Behind the 3 mm face of a breaker-racking beam, a plate must take the lead screw's thrust into the beam's floor and top: 9 kN either way if the truck jams.

From the screw's axis (x right, z up) and the beam's front (y back):

- The face's back is at y = 3, flat up to z = 47; the floor is at z = -79.
- A 50 mm sleeve passes through on the axis. Its flange, in front, has four 9 mm holes at x = ±36, z = ±33.
- A 16 mm square shaft turns at (0, -48). Two 6 mm pins pass through and move down 14 mm, from (22, -41) and (12, -57).
- A latch slide's tail, z = -43 to 2, comes in from the left as far as x = -50, at y = 3.3 to 8.3.
- An earthing bar slides across behind, at y = 12.

Indoors, dusty. 1,000 a year.

Four M8 screws share 9 kN, 2.25 kN each. The 3 mm face alone would give them little more than two turns of thread, so this plate adds 8 mm, one full diameter. It is laser-cut from S355, welded in, then tapped, and zinc plated with the beam.

It is 124 mm wide and stands on the floor. Its upper edge stops at z = 47, where the face begins to bend into the top, so thrust reaches both floor and top instead of dishing the sheet between them. Its back, at y = 11, leaves 1 mm to the earthing bar.

The openings follow what passes through:

- A 54 mm hole leaves 2 mm round the sleeve.
- A notch from x = -15 to 28, open at the floor and reaching z = -35, clears the turning shaft and both pins.
- The left edge is cut back to x = -48 for the slide's tail, 2 mm clear of its tip. This still leaves 8 mm of steel beside the lower left thread.

CAD program (build123d, mm):

```python
"""Backing plate. Carries the screw's thrust to the floor and the top of the beam.

Drawn from the screw's axis with x right, y up and z forward; z = 0 is the plate's back, 11 mm behind the beam's front.
"""

from build123d import *

SHEET = 3
PLATE = 5
THICK = 8
BEAM_H = 140
BEAM_R = 6
BACKING_W, BACKING_HOLE, BACKING_NOTCH_XS, BACKING_NOTCH_Z, BACKING_RELIEF_X = 124, 54, (-15, 28), -35, -48
TAIL_ZS = (41, 86)
AXIS_Z = 84
FLANGE_SCREWS = [(x, z) for z in (33, -33) for x in (36, -36)]


def patch(us, vs, mode=Mode.ADD):
    """A rectangle between two pairs of coordinates."""
    with Locations((sum(us) / 2, sum(vs) / 2)):
        Rectangle(us[1] - us[0], vs[1] - vs[0], mode=mode)


def holes(d, *places):
    with Locations(*places):
        Circle(d / 2, mode=Mode.SUBTRACT)


with BuildPart() as plate:
    with BuildSketch():
        patch((-BACKING_W / 2, BACKING_W / 2), (PLATE - AXIS_Z, BEAM_H - SHEET - BEAM_R - AXIS_Z))
        patch(BACKING_NOTCH_XS, (-AXIS_Z, BACKING_NOTCH_Z), Mode.SUBTRACT)
        patch((-BACKING_W, BACKING_RELIEF_X), (TAIL_ZS[0] - PLATE - AXIS_Z, TAIL_ZS[1] + PLATE - AXIS_Z), Mode.SUBTRACT)  # for the left slide
        holes(BACKING_HOLE, (0, 0))
        holes(8, *FLANGE_SCREWS)
    extrude(amount=THICK)

result = plate.part
```
